Please design the back of a wall-hung electrical case. It carries the whole unit, up to 30 kg centred 70 mm off the wall, on four 5 mm hexagon wood screws (8.8 over corners) at x ±124, z 49 and 417. x runs from the middle, z from the case's lower edge.

- End plates, 1.5 thick, close the 450 high case. Their rear flanges, 224 wide with 1.5 inside bends, hook behind your part; M4 screws from behind at x ±55, z 13 and 437.
- M4 posts stand forward at ±104, 270.
- An earth bar, 84 x 13 x 18, needs bare metal and two M6 bolts at ±8, 55.
- A transformer seat, 176 across, is welded on at 0, 190. It has 24 vents of 10 on radius 77, and a hollow 84 across with a bolt head of 16 across flats. Air and a socket must get in from behind.

Stay within 270 wide and 20 deep. 3,000 a year.

One sheet does both jobs if its edges become the wall rails, so I fold a hat section from 1.5 mm DC01, laser-cut and powder-coated. The back stands 12.5 off the wall, which leaves the air a way in.

The screws pass through eyes of 12 and come to rest at the top of slots of 6, 8 above the eyes' centres. If only two carry the load, each bears 147 N on 5 x 1.5 mm, or 20 MPa. The eyes end 0.5 from a bend, so they are drilled after folding.

Behind the transformer a 60 hole admits both the socket and the air for the hollow. The 24 vents are repeated in the sheet and add 24 x 78.5 = 1,885 mm².

The M4 points get 5.4 holes for pressed-in nuts, because 1.5 mm is too thin for a good thread. The top and bottom edges are notched 1.5 deep over 225.6, which clears the end plates' bends. A patch of 88 x 22 is masked from the powder for the earth bar.

The model, in CadQuery:

```python
"""Chassis. Its own lower edge is z = 0, 1.5 above the case's; y runs toward the wall. The constants put the case's lower edge at 60."""

import cadquery as cq

CLEAR_M6 = 6.6
SHEET = 1.5
BEND_R = 1.5  # inside radius
FOLD = SHEET + BEND_R  # from the outside of a flange to the start of its bend
RELIEF = 0.8
BOTTOM = 60  # the case's lower edge
CASE_H = 450
TOP = BOTTOM + CASE_H
SIDE_X = 132.5
SCREW_INSET = 10
REAR_SCREW_X, REAR_INSET = 55, 13
SCREW_LEVELS, REAR_LEVELS = [(BOTTOM + inset, TOP - inset) for inset in (SCREW_INSET, REAR_INSET)]
BACK_Y = 67.5  # inside face
WALL_Y = 81.5
RAIL_WEB_X = 116
RAIL_CORNER_R = 3
CHASSIS_Z = BOTTOM + SHEET
CHASSIS_H = CASE_H - 2 * SHEET
KEYHOLE_X, KEYHOLE_INSET = 124, 41  # the shut case hooks onto four screws, which a spanner then draws tight from the side
KEYHOLES = [(x, z) for x in (-KEYHOLE_X, KEYHOLE_X) for z in (BOTTOM + KEYHOLE_INSET, TOP - KEYHOLE_INSET)]
KEYHOLE_D, KEYHOLE_SLOT, KEYHOLE_RISE = 12, 6, 7.5  # for 5 mm hexagon wall screws, DIN 571: 8 across flats, 8.8 across corners
SOCKET_HOLE = 60  # lets air reach the transformer's eye, and a socket its bolt
REAR_FLANGE_X = 112
SHELF_Z = BOTTOM + 77  # underside
TERMINAL_H = 18
TERMINAL_BOARD_T = 3.5
POCKET_H = 9.5
TERMINAL_Z = SHELF_Z - POCKET_H - TERMINAL_BOARD_T - TERMINAL_H  # underside
EARTH_BOLT_PITCH = 16
EARTH_Z = TERMINAL_Z + TERMINAL_H / 2
TOROID_Z = BOTTOM + 190
VENTS, VENT_D, VENT_AT = 24, 10, 77
SINK_Z = BOTTOM + 358
POST_X = 104
POST_UP = -88
POST_Z = SINK_Z + POST_UP
CLINCH_HOLE = 5.4
SIDES = (-1, 1)


def both_sides(half):
    """A line of points on the right, preceded by its mirror image."""
    return [(-x, y) for x, y in reversed(half)] + list(half)


CHASSIS_LINE = both_sides([(RAIL_WEB_X, BACK_Y), (RAIL_WEB_X, WALL_Y - SHEET), (SIDE_X, WALL_Y - SHEET)])
WALL_LINE = both_sides([(RAIL_WEB_X - SHEET, BACK_Y + SHEET), (RAIL_WEB_X - SHEET, WALL_Y), (SIDE_X, WALL_Y)])
CLINCH_PLACES = [*[(s * REAR_SCREW_X, z) for s in SIDES for z in REAR_LEVELS], *[(s * POST_X, POST_Z) for s in SIDES]]

chassis = (
    cq.Workplane("XY")
    .polyline(CHASSIS_LINE + WALL_LINE[::-1])
    .close()
    .extrude(CHASSIS_H)
    # insides of the bends, then their outsides
    .edges("|Z exc (<X or >X or <Y or >Y)")
    .fillet(BEND_R)
    .edges("(|Z and (<Y or >Y)) exc (<X or >X)")
    .fillet(FOLD)
    .edges("|Y and (<X or >X)")
    .fillet(RAIL_CORNER_R)
)

back = cq.Workplane("XZ", origin=(0, 0, -CHASSIS_Z))

keyhole_heads = back.pushPoints(KEYHOLES).circle(KEYHOLE_D / 2).extrude(-WALL_Y)
keyhole_slots = (
    back.pushPoints([(x, z + KEYHOLE_RISE / 2) for x, z in KEYHOLES])
    .slot2D(KEYHOLE_RISE + KEYHOLE_SLOT, KEYHOLE_SLOT, 90)
    .extrude(-WALL_Y)
)
# room for the end plates' rear bends
bend_reliefs = (
    back.pushPoints([(0, BOTTOM), (0, TOP)])
    .rect(2 * (REAR_FLANGE_X + RELIEF), 2 * FOLD)
    .extrude(-WALL_Y)
)
clinch_holes = back.pushPoints(CLINCH_PLACES).circle(CLINCH_HOLE / 2).extrude(-WALL_Y)
socket_hole = back.pushPoints([(0, TOROID_Z)]).circle(SOCKET_HOLE / 2).extrude(-WALL_Y)
vents = back.center(0, TOROID_Z).polarArray(VENT_AT, 0, 360, VENTS).circle(VENT_D / 2).extrude(-WALL_Y)
earth_holes = (
    back.pushPoints([(s * EARTH_BOLT_PITCH / 2, EARTH_Z) for s in SIDES])
    .circle(CLEAR_M6 / 2)
    .extrude(-WALL_Y)
)

result = (
    chassis.cut(keyhole_heads)
    .cut(keyhole_slots)
    .cut(bend_reliefs)
    .cut(clinch_holes)
    .cut(socket_hole)
    .cut(vents)
    .cut(earth_holes)
)
```
